- Frame round the camera at the very front of a quadcopter. It protects the lens when the craft flies into things, and grips a soft mount on each side of the camera.
- Datum: the camera's tilt axis, level across the craft. "Up" and "behind" follow the cage's face, which leans back 22 degrees.
- Camera: 19 to 20 mm wide, about 10 g. On each side two M2 screws, 8 mm from the axis, swing from 17 degrees one way to 13 the other; the soft mounts need an opening round them.
- Nose: a flat bulkhead 4.0 mm behind the axis, which starts 16.0 mm above it; below that the nose is open. Two M2 screws, 20.5 mm up and 6.4 mm apart, stand 3.4 mm out of it. The nose's hood reaches 5.3 mm ahead of the axis, over the cage's upper sides; the room inside it narrows from 24.9 mm wide, 14.7 mm up, to 16.3 mm wide, 27.0 mm up.
- The cage passes between two rails 26.8 mm apart.
- Loads: 5 N from the camera at 50 g, and direct knocks.
- 400 a year.

The cage meets gates and gravel first, so it is milled from 7075 aluminium; a plastic frame this thin would flex onto the lens.

The rails allow 26.8 mm and the camera needs 20. At 24.6 mm wide, with a 20.2 mm opening from front to back, the cage has 2.2 mm cheeks and 1.1 mm of air to each rail. The opening is 29.5 mm high, which gives the camera room to tilt.

A window in each cheek surrounds the whole swing of the camera's screws, and the soft mounts press into it. The face stands 13.5 mm ahead of the tilt axis, with a sloping roof above.

Another window, 11 mm wide, lightens the roof and leaves a 3.5 mm wall at the back, just enough thread for the two screws. The profile's hollow corners and the lens opening have a 3.2 mm radius for the cutter. The roof's side edges and the face's lower corners are chamfered, so that they slide off what they hit; the face's upright edges stay square and are only deburred.

The model, in build123d:

```python
"""Camera cage.

The origin is the middle of the face's lower edge, 17.5 mm below the camera's tilt axis and 13.5 mm ahead of it.
Y points up the face and Z out of it; side outlines are (height, depth behind the face).
"""

import math
from build123d import *

SIDES = (1, -1)
CAGE_W, CAGE_BACK = 24.6, 17.5
CAGE_BROW, CAGE_PEAK = (34, 0), (44.5, 14.5)
CAGE_HOLLOWS = [(32, CAGE_BACK), (5.5, 7)]
CAGE_SIDE = [(0, 0), CAGE_BROW, CAGE_PEAK, (44.5, CAGE_BACK), CAGE_HOLLOWS[0], (26, 24), (7, 24), (5.5, 20), CAGE_HOLLOWS[1], (0, 7)]
CAGE_R = 3.2
ROOF_CHAMFER, JAW_CHAMFER = 5.3, 4
CAGE_SHOULDER, SHOULDER_DEPTH = [(12.3, 32.2), (8, 44.5)], 8  # relief under the hood
LENS_WINDOW = [(7, 2.4), (10.1, 5.5), (10.1, 28), (6.2, 31.9)]  # for cameras 19 to 20 wide
ROOF_WINDOW_W, ROOF_WINDOW_DEPTHS, ROOF_WINDOW_R = 11, (2.6, 14), 2.1
CHEEK_WINDOW, CHEEK_R = [(7.6, 9.5), (14, 6.5), (28.4, 6.5), (28.4, 16), (23, 20.5), (7.6, 20.5)], 2.2
CAGE_SCREW = (3.2, 38)


def outline(plane, points, radius=0):
    """A polygon on a plane, with all corners rounded if a radius is given."""
    with BuildSketch(plane) as sketch:
        with BuildLine():
            Polyline(*points, close=True)
        make_face()
        if radius:
            fillet(sketch.vertices(), radius)
    return sketch.sketch


def plan(points, z=0, radius=0):
    """(X, Y) at height z; extrudes toward +Z."""
    return outline(Plane.XY.offset(z), points, radius)


def side(points, x=0, radius=0):
    """(Y, Z) at x; extrudes toward +X."""
    return outline(Plane.YZ.offset(x), points, radius)


def front(points, y=0, radius=0):
    """(X, Z) at y; extrudes toward -Y."""
    return outline(Plane.XZ.offset(-y), points, radius)


def discs(plane, centres, diameter):
    with BuildSketch(plane) as sketch:
        with Locations(*centres):
            Circle(diameter / 2)
    return sketch.sketch


def whole(half):
    """A half outline and its mirror image in the first coordinate."""
    return [*half, *((-a, b) for a, b in reversed(half) if a)]


def pairs(*points):
    return [(s * a, b) for a, b in points for s in SIDES]


def box(a0, a1, b0, b1):
    return [(a0, b0), (a1, b0), (a1, b1), (a0, b1)]


def cage_side(points, x=0, radius=0):
    return side([(h, -d) for h, d in points], x, radius)


def roof_plane():
    """Square to the cage's roof, at its brow: local Y points out of the roof."""
    return Plane((0, CAGE_BROW[0], 0), x_dir=(1, 0, 0), z_dir=(0, CAGE_BROW[0] - CAGE_PEAK[0], CAGE_PEAK[1]))


def roof_section(play=0.0, depth=60):
    w = CAGE_W / 2 + play
    return whole([(w - ROOF_CHAMFER - 4, 4 + play), (w, play - ROOF_CHAMFER), (w, -depth)])


def roof_window():
    near, far = ROOF_WINDOW_DEPTHS
    return front(box(-ROOF_WINDOW_W / 2, ROOF_WINDOW_W / 2, -far, -near), CAGE_PEAK[0] + 4, ROOF_WINDOW_R)


def cage_profile():
    """The cage's side outline, with its two hollow corners rounded for the cutter."""
    with BuildSketch(Plane.YZ) as profile:
        add(plan([(h, -d) for h, d in CAGE_SIDE]))
        fillet(profile.vertices().filter_by(lambda p: any(math.dist((p.X, -p.Y), corner) < 0.1 for corner in CAGE_HOLLOWS)), CAGE_R)
    return profile.sketch


def cage_shoulders(play=0.0):
    (x0, h0), (x1, h1) = CAGE_SHOULDER
    corner = [(2 * x0 - x1 + play, 2 * h0 - h1), (2 * x1 - x0 + play, 2 * h1 - h0), (2 * x0 - x1 + play, 2 * h1 - h0)]
    with BuildPart() as shoulders:
        for s in SIDES:
            extrude(plan([(s * x, h) for x, h in corner], -SHOULDER_DEPTH - play), 20, dir=(0, 0, -1))
    return shoulders.part


w = CAGE_W / 2
with BuildPart() as cage:
    extrude(cage_profile(), w, both=True)
    extrude(outline(roof_plane(), roof_section()), 60, both=True, mode=Mode.INTERSECT)
    for s in SIDES:
        extrude(plan([(s * (w - JAW_CHAMFER), 0), (s * w, 0), (s * w, JAW_CHAMFER)]), -30, mode=Mode.SUBTRACT)
    add(cage_shoulders(), mode=Mode.SUBTRACT)
    extrude(plan(whole(LENS_WINDOW), radius=CAGE_R), -30, mode=Mode.SUBTRACT)
    extrude(cage_side(CHEEK_WINDOW, radius=CHEEK_R), w, both=True, mode=Mode.SUBTRACT)
    extrude(roof_window(), 20, mode=Mode.SUBTRACT)
    extrude(discs(Plane.XY.offset(-CAGE_BACK), pairs(CAGE_SCREW), 2), CAGE_BACK - ROOF_WINDOW_DEPTHS[1] + 1, mode=Mode.SUBTRACT)

result = cage.part
```
